- Cross member in the floor frame of a four-rotor flying car prototype. It holds two fore-and-aft rails apart and passes the nose wheel's load into them.
- The rails are 6061-T6 tube, 40 mm wide and 80 mm high with a 2 mm wall. Their inner faces are 360 mm apart.
- Depending on its place, a keel tube, 60 mm wide and 80 mm high, meets the middle of its front face, of both faces or of neither, level with the rails at top and bottom.
- Worst landing: 5.1 kN vertically at mid-length. At the front position, where keels meet both faces, the nose wheel's moment of 2.1 kN·m also crosses the tie from one keel to the other.
- A flat floor panel lies against the rails' undersides, so nothing may hang lower.
- At the rearmost position a battery begins 38 mm ahead of the tie's centre line.
- Used outdoors on dry days. Six a year.

The tie has to join two rails and a keel that are all 80 mm high, so I use 6061-T6 tube of the rails' outside size, 40 × 80 mm, with a 5 mm wall, standing upright. Top and bottom then lie flush with every neighbour. The floor panel stays flat, and the 20 mm half width clears the battery by 18 mm.

Taken as simply supported, 5.1 kN at the middle of 360 mm gives 459 N·m. Over a section modulus of 21.2 cm³ that is 22 MPa, against about 110 MPa that 6061 keeps beside a weld.

The front position sets the wall. The keels' 2.1 kN·m crosses the tie's top and bottom walls there. In the rails' own 2 mm stock that would be 27 kN on 60 × 2 mm, or 225 MPa, twice what the metal keeps. With 5 mm it is 28 kN on 60 × 5 mm, or 93 MPa, and 106 MPa combined with the tie's own bending. All three ties get this wall, so that no thin one can be welded in at the front. Each weighs 1.07 kg, 0.62 kg more than in 2 mm.

The keels carry the same moment beside their welds. Over 18.4 cm³ it gives 114 MPa in the front keel's 3 mm wall, and over 12.8 cm³ 164 MPa in the rear keel's 2 mm wall. I ask their designer for a 4 mm wall in both, at the same outside: 23.6 cm³ and 89 MPa.

Each piece is sawn square to 360 mm and TIG welded between the rails. No end fittings are needed, which suits six a year. Welding closes both ends, so a 3 mm hole in the top wall lets the hot gas out. It lies 100 mm from the middle, clear of the strip between the keels, where it would raise the 106 MPa to 111 MPa. It goes through that one wall only.

The model, in build123d:

```python
"""Floor tie."""

from collections import namedtuple
from math import atan2, cos, degrees, radians, sin
from build123d import *

ROTOR_X, ROTOR_Y = 1090, 1080
MAIN_WHEEL_X = -490
RIB_SCREWS = (700, 732)
BELLY = -1000
FRAME_TOP = 25
COWL_SCREWS, TAIL_SCREWS, SHOULDER_SCREWS = (1180, 1360), (-1080, -1230, -1400), (-275, 0, 275)  # x
TAB_SCREWS, SILL_SCREW = (100, 260), 935  # y
PANEL_X = -1530
PANEL_SCREW = 20
CLEAR = {3: 3.4, 4: 4.5, 5: 5.5, 8: 9}
RIVET_NUT_D = 7
BOOM, MAIN_BEAM, BEAM, SPINE = (60, 60, 2.5), (120, 60, 2.5), (40, 60, 2), (30, 60, 2)  # the main beam takes the twist between the booms
RAIL, KEEL, BRACE, POST, AXLE = (40, 80, 2), (60, 80, 3), (30, 30, 2), (25, 25, 3), (40, 60, 3)
REAR_KEEL = (*KEEL[:2], 2)  # in line with the keel, it carries the nose wheel's moment across the front tie to the middle one
FLOOR_TIE = (*RAIL[:2], 5)  # at the front its top and bottom walls pass that moment from keel to keel
ROD = (12, 1.5)
TUBE_CORNER = 1
BOOM_END, BEAM_X, RAIL_Y, KEEL_END = 450, 150, 200, 1770
BOOM_Z, BOOM_LOW = FRAME_TOP - BOOM[1] / 2, FRAME_TOP - BOOM[1]
BEAM_FACE = BEAM_X + BEAM[0] / 2
MAIN_BEAM_X = BEAM_FACE - MAIN_BEAM[0] / 2
RAIL_TOP = BELLY + RAIL[1]
POST_X, HANGER_X, TAIL_STAY_X = 1430, 1000, -880
TIES = (MAIN_WHEEL_X, 260, HANGER_X)
OUTRIGGER_END, TAIL_END, RAIL_END, STRUT_LEAN, DIAGONAL_X = 290, -1570, -540, 34, -425
STAY_LEAN, DIAGONAL_LEAN = (degrees(atan2(run, BOOM_LOW - RAIL_TOP)) for run in (MAIN_WHEEL_X - TAIL_STAY_X, -BEAM_X - DIAGONAL_X))
PILLAR_PATH = [(BEAM_FACE, 540, BOOM_Z), (290, 540, BOOM_Z), (800, 390, -430), (800, RAIL_Y, -820), (800, RAIL_Y, RAIL_TOP)]
VENT = 3
TRAY_SCREWS, FLOOR_SCREWS, KEEL_SCREWS = range(-420, 181, 150), range(330, 931, 150), (1130, 1330, 1530)  # x
STRUT_SCREWS = (150, 420, 690, 960)  # from the strut's foot
ROOT_BOLTS = [(r, BOOM_Z + 12) for r in (790, 842, 894)]  # in sleeves, on the side that thrust compresses; a power plug passes under them
SLEEVE_D = 16
AXLE_END = 415
STUB_SHANK = 60
SADDLE_BOLT = 29
EYE_SLEEVE_D = 20
FORK_BOLTS = (1690, 1750)
GROMMET_X = (-45, -100)
GROMMET_HOLE = 35
ISOLATOR_Y = 130
Tube = namedtuple("Tube", "section start end holes lean", defaults=[0])
UP = (0, 0, 1)
DOWN = (0, 0, -1)
LEFT = (0, 1, 0)
RIGHT = (0, -1, 0)
FORE = (1, 0, 0)
SIDES = (1, -1)


def row(walls, stations, d=RIVET_NUT_D, offset=0):
    return [(wall, x, offset, d) for wall in walls for x in stations]


def paired(stations):
    return [side * x for x in stations for side in SIDES]


def upright(section, lean=0, holes=row([UP], [60], VENT)):
    return Tube(section, 0, (BOOM_LOW - RAIL_TOP) / cos(radians(lean)), holes, lean)


PANEL_SCREWS, SADDLE_BOLTS = ([middle + x for x in paired([reach])] for middle, reach in ((PANEL_X, PANEL_SCREW), (MAIN_WHEEL_X, SADDLE_BOLT)))
TUBES = {
    **{f"boom {hand}": Tube(BOOM, -BOOM_END, BOOM_END, row([UP], SHOULDER_SCREWS) + row([DOWN], paired(ROTOR_X - r for r in RIB_SCREWS)) + row([inboard], GROMMET_X, GROMMET_HOLE)
                            + [hole for r, z in ROOT_BOLTS for hole in row([LEFT, RIGHT], paired([ROTOR_X - r]), SLEEVE_D, z - BOOM_Z)]) for hand, inboard in (("left", RIGHT), ("right", LEFT))},
    "main beam": Tube(MAIN_BEAM, BOOM[0] / 2 - ROTOR_Y, ROTOR_Y - BOOM[0] / 2, row([UP], paired([ISOLATOR_Y, SILL_SCREW]), offset=MAIN_BEAM_X - BEAM_X) + row([DOWN], [0], VENT)),
    "cross beam": Tube(BEAM, BOOM[0] / 2 - ROTOR_Y, ROTOR_Y - BOOM[0] / 2, row([UP], paired([ISOLATOR_Y, SILL_SCREW])) + row([DOWN], [0], VENT)),
    "rail": Tube(RAIL, RAIL_END, TIES[-1] + RAIL[0] / 2, row([DOWN], [*TRAY_SCREWS, *FLOOR_SCREWS]) + row([UP, DOWN], SADDLE_BOLTS, SLEEVE_D)
                 + row([UP], [PILLAR_PATH[-1][0]], VENT)),  # the pillar vents into the rail
    "floor tie": Tube(FLOOR_TIE, RAIL[0] / 2 - RAIL_Y, RAIL_Y - RAIL[0] / 2, row([UP], [100], VENT)),  # vented clear of the keels
    "keel": Tube(KEEL, TIES[-1] + RAIL[0] / 2, KEEL_END, row([DOWN], KEEL_SCREWS) + row([LEFT, RIGHT], FORK_BOLTS, SLEEVE_D)),
    "rear keel": Tube(REAR_KEEL, TIES[1] + RAIL[0] / 2, TIES[-1] - RAIL[0] / 2, row([UP], [(TIES[1] + TIES[-1]) / 2], VENT)),
    "nose spine": Tube(SPINE, BEAM_FACE, POST_X + SPINE[0] / 2, row([UP], COWL_SCREWS)),
    "middle spine": Tube(SPINE, BEAM[0] - BEAM_FACE, BEAM_FACE - MAIN_BEAM[0], row([DOWN], [0], VENT)),
    "tail spine": Tube(SPINE, TAIL_END, -BEAM_FACE, row([UP], [*TAIL_SCREWS, *PANEL_SCREWS])),
    "outrigger": Tube(SPINE, SPINE[0] / 2, OUTRIGGER_END, row([UP], TAB_SCREWS)),
    "rear strut": upright(BRACE, STRUT_LEAN, row([UP, DOWN], STRUT_SCREWS)),
    "nose post": upright(POST),
    "diagonal": upright(BRACE, DIAGONAL_LEAN),
    "hanger": upright(ROD),
    "tail stay": upright(ROD, STAY_LEAN),
    # The axle is drilled on its neutral axis only: 126 MPa at 4.5 kN a wheel.
    "axle beam": Tube(AXLE, -AXLE_END, AXLE_END, row([LEFT, RIGHT], paired([AXLE_END - STUB_SHANK / 2]), CLEAR[8]) + row([LEFT, RIGHT], [0], EYE_SLEEVE_D)),
}


def facing(way, points):
    """Places whose Z points the given way."""
    return [Plane(point, x_dir=LEFT if way[0] else FORE, z_dir=way).location for point in points]


def hole_mouth(section, wall, x, offset):
    """Where a hole enters a tube."""
    return (x, wall[1] * section[0] / 2, offset) if wall[1] else (x, offset, wall[2] * section[-2] / 2)


name = "floor tie"

section, start, end, holes, lean = TUBES[name]
wall, square = section[-1], Vector(cos(radians(lean)), sin(radians(lean)))
with BuildPart() as piece:
    with BuildSketch(Plane.YZ.offset(start - 50)):
        if len(section) == 3:
            RectangleRounded(section[0], section[1], TUBE_CORNER)
            Rectangle(section[0] - 2 * wall, section[1] - 2 * wall, mode=Mode.SUBTRACT)
        else:
            Circle(section[0] / 2)
            Circle(section[0] / 2 - wall, mode=Mode.SUBTRACT)
    extrude(amount=end - start + 100)
    split(bisect_by=Plane((start, 0, 0), z_dir=square))
    split(bisect_by=Plane((end, 0, 0), z_dir=-square))
    for way, x, offset, d in holes:
        with Locations(*facing(way, [hole_mouth(section, way, x, offset)])):
            Hole(d / 2, wall + 1)

result = piece.part
```
